Please design the corner leg of the riser that lifts a palletizing robot off the floor. Four legs stand between a steel floor plate, whose top is our datum z = 0, and a steel top plate, whose underside is at z = 738 mm. Both plates cover the leg's ends completely. Two level beams, 140 mm square, meet adjacent faces of the leg right under the top plate, centred on the leg's axis.

Worst case per leg is 20 kN down and 3.8 kN sideways, when the robot brakes its turn. The plates and beams keep both ends from tilting. The leg's head may shift by 0.1 mm at most, because the long arm magnifies it. It stands indoors in damp halls. We need 1,600 a year.

Stiffness decides here, not strength. I use S235 square tube, 140 x 140 x 6 mm, as wide as the beams. Its edges are rounded to 12 mm, so each beam meets a flat 116 mm wide, and the grooves left along the beam's side walls must be filled with weld. Its second moment of area is about 9.2 million mm⁴. With both ends held upright, bending shifts the head by 3,800 × 738³ / (12 × 210,000 × 9.2 million) = 0.066 mm. So short a leg also gives in shear, by 3,800 × 738 / (81,000 × 1,340) = 0.026 mm, where 1,340 mm² is the tube's effective shear area. Together that is 0.09 mm, just inside the 0.1 allowed. A 100 x 5 tube would move almost 0.3 mm. Down the leg, 20 kN over some 3,100 mm² is only 6 MPa.

The tube is sawn square to 738 mm, so the leg needs no milling and the plates sit flat on its ends. Welding closes both ends, so one wall has a 5 mm hole at mid-length that lets the hot air out. Paint protects the outside. Left open, the hole would let damp air in to rust the bare inside, so I have it filled with paintable polyurethane sealant once the welded riser has cooled. That comes before the top plate is milled, so that no coolant runs in, and before painting. The model below is the leg before welding, so it shows neither this seal nor the weld that fills the grooves.

The part in CadQuery (millimetres):

```python
"""Riser leg. Its origin is on the axis at mid-length, 369 mm above the floor plate's top."""

import cadquery as cq

WELD_STOCK = 3  # milled off the top plate's upper face after welding, which leaves it flat within 0.2
FLOOR_T = 40
RISER_H = 805
RISER_TOP_T = 30 - WELD_STOCK
LEG = 140
LEG_WALL = 6
LEG_L = RISER_H - RISER_TOP_T - FLOOR_T


def tube_piece(w, h, wall, length):
    bore = cq.Workplane("XY").box(w - 2 * wall, h - 2 * wall, length).edges("|Z").fillet(wall)
    return cq.Workplane("XY").box(w, h, length).edges("|Z").fillet(2 * wall).cut(bore)


def vent(tube, wall):
    """Lets the air out of a tube that is welded shut; sealant fills it once the welds are cool"""
    return tube.faces("<Y").workplane(origin=(0, 0, 0)).hole(5, 2 * wall)


result = vent(tube_piece(LEG, LEG, LEG_WALL, LEG_L), LEG_WALL)
```
